- Locks the folding joint of a drone's arm by hand, and keeps rain out of it.
- Datum: the joint plane, outward positive. The fixed side has an M38 x 1.5 thread from -10 to 0 mm. Inboard of it is a 38 mm cylinder with a 2 mm O-ring in a groove of 34.8 mm diameter, from -16.8 to -13.8 mm. A 40 mm barrel begins at -19.5 mm.
- The arm side has a 36 mm flange up to +5.5 mm, then a 33 mm body and a 30 mm tube.
- When released, the part must slide 28 mm outward along the arm.
- Rotor lift presses the joint shut. On landing, 0.6 kg at 350 mm pulls it open with 3 g, about a pin 12 mm below the axis.
- 300 a year, used at every trip.

Landing tries to open the joint with 0.6 x 9.81 x 3 x 0.35 = 6 N m. Over the 30 mm from pin to upper flange edge, that is some 200 N, which a hand-tight thread holds easily. A union nut turned from 6061-T6 is enough.

Its M38 x 1.5 thread draws a 3 mm shoulder against the flange. The shoulder's 33.2 mm eye passes the arm's body, so the released nut slides outward.

Inboard, a plain 38.1 mm bore covers the O-ring and squeezes its 2 mm cord to 1.65 mm. This seals the inboard end, and the friction helps to stop the nut from working loose. A bevel at the mouth leads the ring in.

For grip the outside grows from 40.5 to 43.5 mm and has 24 milled flutes. They are about 1 mm deep, which leaves at least 1.6 mm of wall.

CAD program (CadQuery, mm):

```python
"""Collar. A union nut: it screws onto the joint's fixed side, and its shoulder draws the flange of the arm's end piece, the ferrule, against the fixed side's face."""

import cadquery as cq

THREAD_D = 38
THREAD_FROM = -10
FERRULE_D = 33
FERRULE_FLANGE = 5.5
COLLAR_FROM, COLLAR_RIBS, COLLAR_TO, COLLAR_D, COLLAR_RIB_D = -19, -7, 8.5, 40.5, 43.5
COLLAR_BORE, COLLAR_THREAD_TO, COLLAR_RELIEF_D, COLLAR_EYE = 38.1, 2, 38.4, FERRULE_D + 0.2
FLUTES, FLUTE_D, FLUTE_R = 24, 5.6, 23.6


def turned(profile):
    """A body of revolution about X from points (along the axis, diameter)."""
    return cq.Workplane("XY").polyline([(a, d / 2) for a, d in profile]).close().revolve(360, (0, 0), (1, 0))


COLLAR_OUTSIDE = [(COLLAR_FROM, COLLAR_D - 0.4), (COLLAR_FROM + 0.2, COLLAR_D), (COLLAR_RIBS - 1.5, COLLAR_D), (COLLAR_RIBS, COLLAR_RIB_D), (COLLAR_TO - 1, COLLAR_RIB_D), (COLLAR_TO, COLLAR_RIB_D - 2)]
COLLAR_INSIDE = [(COLLAR_TO, COLLAR_EYE), (FERRULE_FLANGE, COLLAR_EYE), (FERRULE_FLANGE, COLLAR_RELIEF_D), (COLLAR_THREAD_TO, COLLAR_RELIEF_D), (COLLAR_THREAD_TO, THREAD_D),
                 (THREAD_FROM, THREAD_D), (THREAD_FROM, COLLAR_BORE), (COLLAR_FROM + 1.2, COLLAR_BORE), (COLLAR_FROM, COLLAR_BORE + 0.9)]

flutes = (
    cq.Workplane("YZ", origin=(COLLAR_TO, 0, 0))
    .polarArray(FLUTE_R, 0, 360, FLUTES)
    .circle(FLUTE_D / 2)
    .extrude(COLLAR_RIBS - 2 - COLLAR_TO)
)
collar = turned(COLLAR_OUTSIDE + COLLAR_INSIDE).cut(flutes)

result = collar
```
